This wheel bends a pool robot's drive belt round toward its drive pulley, meshing with the T10 teeth on the belt's outer side. It turns at about 66 rpm on a fixed 12 mm stainless pin, between a steel plate and a washer 24 mm apart, and the belt, 21 mm wide, passes with its pitch line 25.5 mm from the pin's axis. The peak load is 233 N across the pin. There is no grease, only chlorinated pool water, and 8,000 wheels are needed a year.

A pitch radius of 25.5 mm at a pitch of 10 gives 16 teeth. The wheel runs straight on its pin: over 12 x 23 mm the peak load is only 0.84 MPa, and the surface moves at 0.04 m/s. Acetal wetted by the pool bears that without a bearing or a bush, and moulding gives it teeth and bore in one shot.

It is 23 mm long, which leaves 1 mm of end play and covers the belt. The mould parts in the middle, so teeth and bore taper by 0.6 degrees toward both ends and the wheel is the same either way round.

A solid wheel would sink and shrink out of round. It is hollowed from both sides to a web 2.6 mm thick, with a hub of 2.3 mm wall and about 2.4 mm under the teeth. The bore has 0.3 mm of play at the middle and more at its mouths, so it bears at the middle first and must wear in.

The model, in FreeCAD:

```python
"""Idler. It meshes with the track's outer teeth, and is parted in the middle."""

import math

import FreeCAD as App
import Part
from FreeCAD import Vector

RIB_DRAFT = 0.6
RIB_FILLET = 1.2
PITCH = 10
TOOTH_H = 2.5
CORD_DEPTH = 0.93
IDLER_TEETH = 16
IDLER_L = 23
PIN_D = 12


def slope(angle):
    return math.tan(math.radians(angle))


def pitch_radius(teeth):
    return teeth * PITCH / (2 * math.pi)


def groove_outline(r, z, inset=0):
    """The groove's section at z, with its floor and flanks moved inward by the inset."""
    flank = (4.1 - 2.25) / 3.95
    x0, x1 = r - 2.95 + inset, r + 1
    shift = inset * math.hypot(1, flank)
    y0 = 2.25 + flank * inset - shift
    y1 = 4.1 - shift
    return Part.makePolygon([
        Vector(x0, -y0, z), Vector(x1, -y1, z), Vector(x1, y1, z), Vector(x0, y0, z), Vector(x0, -y0, z)
    ])


def toothed(teeth, z0, z1):
    """A T10 pulley's rim, with a groove on X."""
    r = pitch_radius(teeth) - CORD_DEPTH
    inset = (z1 - z0) * slope(RIB_DRAFT)
    body = Part.makeCone(r, r - inset, z1 - z0, Vector(0, 0, z0))
    groove = Part.makeLoft([groove_outline(r, z0, inset), groove_outline(r, z1)], True, True)
    grooves = [groove.rotated(Vector(0, 0, 0), Vector(0, 0, 1), i * 360 / teeth) for i in range(teeth)]
    return body.cut(grooves)


bore, half, draft = PIN_D / 2 + 0.15, IDLER_L / 2, IDLER_L / 2 * slope(RIB_DRAFT)
rim = pitch_radius(IDLER_TEETH) - CORD_DEPTH - TOOTH_H - 2.9

# Recess between the rim and the hub
floor = Vector(0, 0, 1.3)
recess = Part.makeCone(rim - draft, rim, half - 1.3, floor)
recess = recess.cut(Part.makeCone(bore + 2.3 + draft, bore + 2.3, half - 1.3, floor))
part = toothed(IDLER_TEETH, 0, half).cut(recess)
corners = [e for e in part.Edges if isinstance(e.Curve, Part.Circle) and abs(e.CenterOfMass.z - 1.3) < 1e-4]
part = part.makeFillet(RIB_FILLET, corners)

# Bore, with a chamfered mouth
part = part.cut(Part.makeCone(bore, bore + draft, half - 0.4))
part = part.cut(Part.makeCone(bore + draft, bore + draft + 0.4, 0.4, Vector(0, 0, half - 0.4)))

result = part.fuse(part.mirror(Vector(0, 0, 0), Vector(0, 0, 1))).removeSplitter()
Part.show(result)
```
